This link joins a robot's neck to its wrist; the datum is the middle of its rear face, x forward, y across, z up. The neck offers a 44 mm spigot, a 5 mm dowel and four M6 threads on a 58 mm circle. At x = 243 a wrist 64 mm wide bends ±115°, carried at y = 38.5 by a flange (55 mm pilot, eight M3 on 61.5 mm) and from y = -38.5 outward by a 65 mm bearing, 7 mm wide, with a 65 mm seal, 5 mm wide, on its inner side. Two motors, 40 mm square and 96 mm long, lie crosswise at x = 137, z = ±22, with flanges at y = ±38.5, and drive the wrist by belts outside those faces. On top go a 42 mm square air plate at x = 83 and an M16x1.5 socket at x = 51, y = 32. The tool carries 69 N at x = 330; water jets strike it. Yearly need: 400.

The link must be a fork for the wrist, a box for the motors and, with its covers, a case for two belts. One A356 sand casting round a single core does all three, with walls of 5 mm.

The fork's gap is 67 mm, which leaves 1.5 mm beside the wrist. Each cheek is a tray, open to the outside at y = ±48.5, so motors and bearings go in from the sides before covers close it. The belts run beyond these rims, from y = ±51.8 to ±57.8, and the motors' tails reach y = ±57.5, so both covers must be hollow.

The load bends the rear joint with 69 x 0.33 = 23 N m, and four M6 pass through a 12 mm wall there. Their heads lie deep inside. The 8 mm wall at the fork's root therefore has four M12x1.5 holes in line with them: a straight driver goes through, and plugs then seal the holes.

The air plate and socket sit in seats 5 mm below the top.

CAD program (CadQuery, mm):

```python
"""Forearm. The origin lies 195 mm behind the brief's datum: the rear face is at x = 195 here; y and z are the same."""

import math
import cadquery as cq

X, Y, Z = cq.Vector(1, 0, 0), cq.Vector(0, 1, 0), cq.Vector(0, 0, 1)
J5_X = 438
DRAFT = 1.1
STOCK = 2
LEAD_IN = 0.5
HOUSING_GRIP = {52: 0.024, 65: 0.024, 78: 0.024}
PITCH = {2.5: 0.45, 3: 0.5, 4: 0.7, 5: 0.8, 6: 1, 8: 1.25, 10: 1.5, 12: 1.75}
CLEARANCE = {2.5: 2.9, 3: 3.4, 4: 4.5, 5: 5.5, 6: 6.6, 10: 11}
DOWEL_D = 5
PIN_D, PIN_PLUG = 3, 4  # at an axis's zero (J5: 90 degrees up) a gauge pin enters reamed holes in both its links
WRIST_DRIVE = (3, 32, 28, 102)  # pitch, teeth on the motor's pulley, on the second, on the belt
SLACKEN, TIGHTEN = 3, 1  # each motor slides so far toward its reducer, and away from it
CHEEK_BEARING = (50, 65, 7)
FORE_CLIP = 12
CLIP_T = 1.5
CLIP_TAB = 5
NECK_END = 195
NECK_SPIGOT = (44, 3)
FORE_PCD = 58
FORE_RIM = 48.5
FORE_HIGH = 52
FORE_REAR_HIGH = 49
FORE_KINKS = (250, 385)
NOSE_R = 43
FORK_HALF = 33.5
FORK_X = 365
FORE_SCREW_IN = 4.5
FORE_REAR_SCREW = 31.5
FORE_SCREW_X = (276, 382)
NOSE_SCREWS = (-60, 0, 60)
AIR_PLATE_X = 278
AIR_PLATE = (42, 42, 3)
AIR_PLATE_PITCH = (34, 34)
AIR_WINDOW = (16, 30)
TOOL_SOCKET_AT, TOOL_SOCKET_M, TOOL_SOCKET_ROOM, FITTINGS_SUNK = (246, 32), 16, 26, 5
FORE_PAD_X, FORE_PAD, CHEEK_PLUG = 311, (18, 60, 1.5), (422, 42)  # the plugs stand on the far cheek, above and below: x, y
FORE_MARKS_X, FORE_MARK_PITCH, FORE_MARK = 201, 6, (2.5, 4)  # three holes under the rear wall: across, deep
FORE_SPOTS_X, FORE_SPOTS_Y, FORE_SPOT = (306, 376), 41, (2.5, 2.5)  # two small holes in the top: across, deep
FORE_WALL, FORE_REAR_WALL, ROOT_WALL, CHEEK_SEAT, FORE_BOSS_R = 5, 12, 8, 38.5, 4.5
FORE_POST_X, FORE_POST_Y = 228, (4.5, 12.5)  # carries the harness's clip
WRIST_MOTOR_Z, WRIST_PLATE, WRIST_PLATE_PITCH, ACCESS_M = 22, (72, 42, 5), (56, 24), 12
RETAINER = (68, 60, 5.2)
RETAINER_SCREW = 2.5
RETAINER_SCREWS = (70.6, 6, 30)
RETAINER_PLAY = 0.4  # round it, in its seat
PRELOAD_SHIM = (60, 64.8, 1)  # chosen 0.15 thicker than its measured room: the fork's cheeks spring apart and load both wrist bearings with about 300 N
J5_PIN_R, J5_PIN_TURN, J5_GAUGED = 38.5, 30, 90  # in the wrist; it meets the cheek's hole, inside the gasket, when bent up so far
CARRIER_FLANGE = 68
CARRIER_PILOT = 55
CARRIER_PCD = 61.5
CARRIER_SCREWS = 8


def centres(pitch, first, second, belt):
    """The distance between a belt's pulleys."""
    r1, r2, c = first * pitch / math.tau, second * pitch / math.tau, 100
    for _ in range(20):
        a = math.asin((r1 - r2) / c)
        c = (belt * pitch - r1 * (math.pi + 2 * a) - r2 * (math.pi - 2 * a)) / (2 * math.cos(a))
    return c


WRIST_MOTOR_X = J5_X - math.sqrt(centres(*WRIST_DRIVE) ** 2 - WRIST_MOTOR_Z**2)
ROOT_X = FORK_X - ROOT_WALL
FORE_TOP = FORE_HIGH - FITTINGS_SUNK  # seats of the air plate and the tool socket


def facing(point, out):
    """The plane through a point that looks along out."""
    return cq.Plane(point, X if abs(out.x) < 0.01 else Y, out)


def polar(r, degrees):
    return r * math.cos(math.radians(degrees)), r * math.sin(math.radians(degrees))


def circle_of(point, out, pcd, count, start=0):
    """Points on a bolt circle."""
    plane = facing(point, out)
    return [plane.toWorldCoords(polar(pcd / 2, start + 360 * k / count)) for k in range(count)]


def corners(point, out, pitch):
    plane = facing(point, out)
    return [plane.toWorldCoords((i * pitch[0] / 2, j * pitch[1] / 2)) for i, j in ((1, 1), (-1, 1), (-1, -1), (1, -1))]


def lean(length, degrees=DRAFT):
    return length * math.tan(math.radians(degrees))


def holes(at, out, d, depth, drill=None, lead_in=0, above=0, point=140):
    """Cutters for like holes that start at points of a face, which looks along out.

    drill: diameter and full depth of a blind hole's drill; above: the cut starts so far above the points; point: the drill's angle."""
    r = d / 2
    outline = [(0, above), (r + lead_in, above)]
    if lead_in:
        outline.append((r, -lead_in))
    outline.append((r, -depth))
    if drill:
        drill_d, drilled = drill
        if drilled > depth:
            outline += [(drill_d / 2, -depth), (drill_d / 2, -drilled)]
        outline.append((0, -drilled - lean(drill_d / 2, 90 - point / 2)))
    else:
        outline.append((0, -depth))
    cutter = cq.Workplane("XZ").polyline(outline).close().revolve(360, (0, 0, 0), (0, 1, 0)).solids().val()
    return cq.Compound.makeCompound([cutter.moved(cq.Location(facing(p, out))) for p in at])


def tapped(at, out, screw, depth, blind=True, above=0):
    drill = (screw - PITCH[screw], depth + 2 * PITCH[screw]) if blind else None
    return holes(at, out, screw, depth, drill, above=above)


def housing_d(bearing):
    return bearing[1] - HOUSING_GRIP[bearing[1]]


def rod(point, way, d, length):
    """A round boss or pocket from a point."""
    return cq.Workplane(facing(point, way)).circle(d / 2).extrude(length)


def slab(sketch, y0, y1, draft=0):
    """A side view (x, z) drawn across from y0 to y1; with draft it narrows toward y1."""
    return cq.Workplane("XZ", origin=(0, y0, 0)).placeSketch(sketch).extrude(y0 - y1, taper=draft)


def block(xs, ys, zs):
    low = tuple(min(v) for v in (xs, ys, zs))
    return cq.Workplane().box(*[max(v) - min(v) for v in (xs, ys, zs)], centered=False).translate(low)


def window(u0, u1, v0, v1, r):
    return cq.Sketch().push([((u0 + u1) / 2, (v0 + v1) / 2)]).rect(u1 - u0, v1 - v0).reset().vertices().fillet(r)


def at_y(points, y):
    return [cq.Vector(p[0], y, p[1]) for p in points]


J5_AT = X * J5_X
NOSE_REACH = (FORE_KINKS[1] - J5_X, FORE_HIGH)
NOSE_TURN = math.degrees(math.atan2(NOSE_REACH[1], NOSE_REACH[0]) - math.acos(NOSE_R / math.hypot(*NOSE_REACH)))


def fore_outline(by, rear=NECK_END):
    """The forearm from the side, drawn in by so much."""
    touch = (J5_X + polar(NOSE_R, NOSE_TURN)[0], polar(NOSE_R, NOSE_TURN)[1])
    upper = [touch, (FORE_KINKS[1], FORE_HIGH), (FORE_KINKS[0], FORE_HIGH), (rear, FORE_REAR_HIGH)]
    outline = (
        cq.Workplane("XZ")
        .polyline(upper + [(x, -z) for x, z in upper[::-1]])
        .threePointArc((J5_X + NOSE_R, 0), touch)
        .close()
        .val()
    )
    outline = outline.fillet2D(80, [v for v in outline.Vertices() if abs(abs(v.Z) - FORE_HIGH) < 0.01])
    return cq.Workplane("XZ").newObject(outline.offset2D(-by, "intersection")).toPending()


FORE_SCREWS = [  # x, z
    *[(x, FORE_SCREW_IN - FORE_HIGH) for x in FORE_SCREW_X],
    *[(J5_X + polar(NOSE_R - FORE_SCREW_IN, a)[0], polar(NOSE_R - FORE_SCREW_IN, a)[1]) for a in NOSE_SCREWS],
    *[(x, FORE_HIGH - FORE_SCREW_IN) for x in FORE_SCREW_X[::-1]],
    *[(NECK_END + FORE_SCREW_IN, side * FORE_REAR_SCREW) for side in (1, -1)],
]
RIB_X = (WRIST_MOTOR_X - 33, WRIST_MOTOR_X - 23)  # the posts that carry the motor plates
SOCKET_PAD = 8
RETAINER_Y = -CHEEK_SEAT - CHEEK_BEARING[2] - PRELOAD_SHIM[2]
FORE_CLIP_Z = -(FORE_CLIP / 2 + CLIP_T + CLIP_TAB)  # the clip's screw, from the middle of its loop


def plate_pad(side):
    x, z = WRIST_PLATE[0] / 2 + 0.5, WRIST_PLATE[1] / 2 + 0.5
    return window(WRIST_MOTOR_X - x - TIGHTEN, WRIST_MOTOR_X + x + SLACKEN, side * WRIST_MOTOR_Z - z, side * WRIST_MOTOR_Z + z, 4.5)


def retainer_seat(by, depth):
    """A ring with an ear round each screw."""
    pcd, count, first = RETAINER_SCREWS
    ear = RETAINER[2] + 2 * by
    return (
        cq.Workplane("XZ", origin=(J5_X, RETAINER_Y, 0))
        .circle(RETAINER[0] / 2 + by)
        .extrude(depth)
        .polarArray(pcd / 2 - RETAINER[2] / 2, first, 360, count)
        .slot2D(RETAINER[2] + ear, ear)
        .extrude(depth)
    )


def air_seat(size, r, z, height):
    sketch = window(-size[0] / 2, size[0] / 2, -size[1] / 2, size[1] / 2, r)
    return cq.Workplane(origin=(AIR_PLATE_X, 0, z)).placeSketch(sketch).extrude(height)


def forearm_outside():
    (long, wide, proud), top = FORE_PAD, FORE_HIGH + lean(FORE_RIM)
    side_view = window(FORE_PAD_X - long / 2, FORE_PAD_X + long / 2, FORE_HIGH - FORE_WALL, top + proud, 1)
    pad = slab(side_view, 0, -wide / 2 - 1, DRAFT).mirror("XZ", union=True)
    pad = pad.intersect(cq.Workplane(origin=(FORE_PAD_X, 0, 0)).slot2D(wide, long + 1, 90).extrude(2 * top))
    forearm = fore_outline(-lean(FORE_RIM), NECK_END - STOCK).extrude(FORE_RIM + STOCK, taper=DRAFT)
    return forearm.mirror("XZ", union=True).union(pad)


def forearm_room():
    """The gap of the fork, and with it the wiring bay, the motor bay and the trays of both cheeks."""
    rim, floor, rear = FORE_RIM + STOCK, CHEEK_SEAT - 0.3, NECK_END + FORE_REAR_WALL
    room = (
        fore_outline(FORE_WALL)
        .extrude(rim, both=True)
        .cut(block((ROOT_X, 500), (-floor, floor), (-60, 60)))
        .cut(block((0, rear), (-floor, floor), (-60, 60)))
        .cut(block((rear, rear + STOCK), (-28, 28), (-28, 28)))
    )
    for side in (1, -1):
        room = room.cut(block(RIB_X, (side * (floor - 9), side * floor), (-60, 60)))
        for xs in (RIB_X, (ROOT_X, WRIST_MOTOR_X + WRIST_PLATE[0] / 2)):
            room = room.cut(block(xs, (side * floor, side * (CHEEK_SEAT + STOCK)), (side * WRIST_MOTOR_Z - 18, side * WRIST_MOTOR_Z + 18)))
        room = room.cut(cq.Workplane("XZ", origin=(0, side * rim, 0)).pushPoints(FORE_SCREWS).circle(FORE_BOSS_R).extrude(side * 16))
    gap = window(FORK_X, J5_X + NOSE_R + 15, -FORK_HALF, FORK_HALF, 5)
    return (
        room.cut(air_seat([v + 8 for v in AIR_PLATE[:2]], 8, FORE_TOP - FORE_WALL, 2 * FORE_WALL))
        .cut(cq.Workplane(origin=(AIR_PLATE_X, 0, FORE_TOP)).rarray(*AIR_PLATE_PITCH, 2, 2).circle(FORE_BOSS_R).extrude(-9))
        .cut(rod((*TOOL_SOCKET_AT, FORE_TOP - SOCKET_PAD), Z, TOOL_SOCKET_ROOM + 5, 2 * SOCKET_PAD))
        .cut(block((FORE_POST_X - 6, FORE_POST_X + 6), FORE_POST_Y, (-FORE_HIGH, FORE_CLIP_Z + CLIP_TAB)))
        .cut(rod(J5_AT + Y * floor, Y, CARRIER_FLANGE, CHEEK_SEAT + STOCK - floor))
        .cut(rod(J5_AT - Y * floor, -Y, 2 * NOSE_R, rim - floor))
        .union(rod(J5_AT, Y, CARRIER_PILOT - 2 * STOCK, rim))
        .union(rod(J5_AT, -Y, CHEEK_BEARING[1] - 2 * STOCK, rim))
        .union(rod(X * (NECK_END - 2 * STOCK), X, NECK_SPIGOT[0] - 2 * STOCK, 20))
        .union(cq.Workplane(origin=(0, 0, -FORE_HIGH - 3)).placeSketch(gap).extrude(2 * FORE_HIGH + 6))
    )


def cheek_holes(side):
    return [
        # cover screws
        tapped(at_y(FORE_SCREWS, side * FORE_RIM), Y * side, 3, 8),
        # motor plate screws
        tapped(corners((WRIST_MOTOR_X, side * CHEEK_SEAT, side * WRIST_MOTOR_Z), Y * side, WRIST_PLATE_PITCH), Y * side, 3, 6),
    ]


FORE_FAR = [
    # room for the J5 carrier
    holes([J5_AT + Y * FORE_RIM], Y, CARRIER_FLANGE + 1, FORE_RIM - CHEEK_SEAT),
    # J5 carrier pilot
    holes([J5_AT + Y * CHEEK_SEAT], Y, CARRIER_PILOT, CHEEK_SEAT - FORK_HALF, lead_in=LEAD_IN),
    # J5 carrier screws
    tapped(circle_of(J5_AT + Y * CHEEK_SEAT, Y, CARRIER_PCD, CARRIER_SCREWS, 22.5), Y, 3, CHEEK_SEAT - FORK_HALF, False),
    *cheek_holes(1),
]
J5_PIN_AT = [J5_AT + p for p in at_y([polar(J5_PIN_R, J5_PIN_TURN + J5_GAUGED)], -FORE_RIM)]
FORE_NEAR = [
    # J5 bearing seat
    holes([J5_AT + Y * RETAINER_Y], -Y, housing_d(CHEEK_BEARING), -RETAINER_Y - FORK_HALF, lead_in=LEAD_IN),
    # retainer screws
    tapped(circle_of(J5_AT + Y * RETAINER_Y, -Y, *RETAINER_SCREWS), -Y, RETAINER_SCREW, 7.5),
    # J5 gauge pin
    holes(J5_PIN_AT, -Y, PIN_D, FORE_RIM - FORK_HALF),
    # plug of the gauge hole
    tapped(J5_PIN_AT, -Y, PIN_PLUG, 6),
    *cheek_holes(-1),
]
CHEEK_PLUG_Z = FORE_HIGH - lean(CHEEK_PLUG[0] - FORE_KINKS[1], 90 - NOSE_TURN)
CHEEK_PORTS = [  # inspection ports
    tapped([cq.Vector(*CHEEK_PLUG, side * CHEEK_PLUG_Z)], cq.Vector(polar(1, NOSE_TURN)[0], 0, side * polar(1, NOSE_TURN)[1]), 4, FORE_WALL, False, above=0.5)
    for side in (1, -1)
]
# zeroing holes
FORE_MARKS = holes([cq.Vector(FORE_MARKS_X, i * FORE_MARK_PITCH, -FORE_REAR_HIGH - 1) for i in (1, 0, -1)], -Z, *FORE_MARK, drill=FORE_MARK, above=1, point=118)
FORE_REAR = [
    # neck pilot
    holes([X * NECK_END], -X, NECK_SPIGOT[0], FORE_REAR_WALL + STOCK, lead_in=LEAD_IN),
    # neck screws
    holes(circle_of(X * NECK_END, -X, FORE_PCD, 4, 45), -X, CLEARANCE[6], FORE_REAR_WALL + STOCK),
    # neck dowel
    holes([cq.Vector(NECK_END, 0, FORE_PCD / 2)], -X, DOWEL_D, 7, drill=(DOWEL_D - 0.2, 7 + 1)),
]
# driver holes to the neck screws
FORE_ROOT = tapped(circle_of(X * FORK_X, X, FORE_PCD, 4, 45), X, ACCESS_M, ROOT_WALL, False)
FORE_ABOVE = [
    # seat of the tool socket
    holes([cq.Vector(*TOOL_SOCKET_AT, FORE_HIGH + 1)], Z, TOOL_SOCKET_ROOM, FITTINGS_SUNK + 1),
    # tool socket
    tapped([cq.Vector(*TOOL_SOCKET_AT, FORE_TOP)], Z, TOOL_SOCKET_M, SOCKET_PAD, False),
    # air plate screws
    tapped(corners((AIR_PLATE_X, 0, FORE_TOP), Z, AIR_PLATE_PITCH), Z, 3, 5.5),
    # small holes
    holes([cq.Vector(x, FORE_SPOTS_Y, FORE_HIGH) for x in FORE_SPOTS_X], Z, *FORE_SPOT, drill=FORE_SPOT, above=1),
]
FORE_CLIP_HOLE = tapped([cq.Vector(FORE_POST_X, FORE_POST_Y[0], FORE_CLIP_Z)], -Y, 3, FORE_POST_Y[1] - FORE_POST_Y[0], False)


def make_forearm():
    rear = NECK_END + FORE_REAR_WALL
    forearm = forearm_outside().cut(forearm_room()).intersect(block((NECK_END, 500), (-FORE_RIM, FORE_RIM), (-60, 60)))
    for side in (1, -1):
        forearm = forearm.cut(slab(plate_pad(side), side * CHEEK_SEAT, side * FORE_RIM))
        forearm = forearm.cut(block((rear, rear + 5), (side * 13, side * 40), (-29, 29)))
    forearm = (
        forearm.cut(air_seat([v + 1 for v in AIR_PLATE[:2]], 4.5, FORE_TOP, 2 * FITTINGS_SUNK))
        .cut(air_seat(AIR_WINDOW, 7, FORE_TOP, -8))
        .cut(retainer_seat(RETAINER_PLAY, RETAINER_Y + FORE_RIM))
    )
    for cutters in (*FORE_FAR, *FORE_NEAR, *FORE_REAR, FORE_ROOT, *FORE_ABOVE, *CHEEK_PORTS, FORE_MARKS, FORE_CLIP_HOLE):
        forearm = forearm.cut(cutters)
    return forearm


result = make_forearm()
```
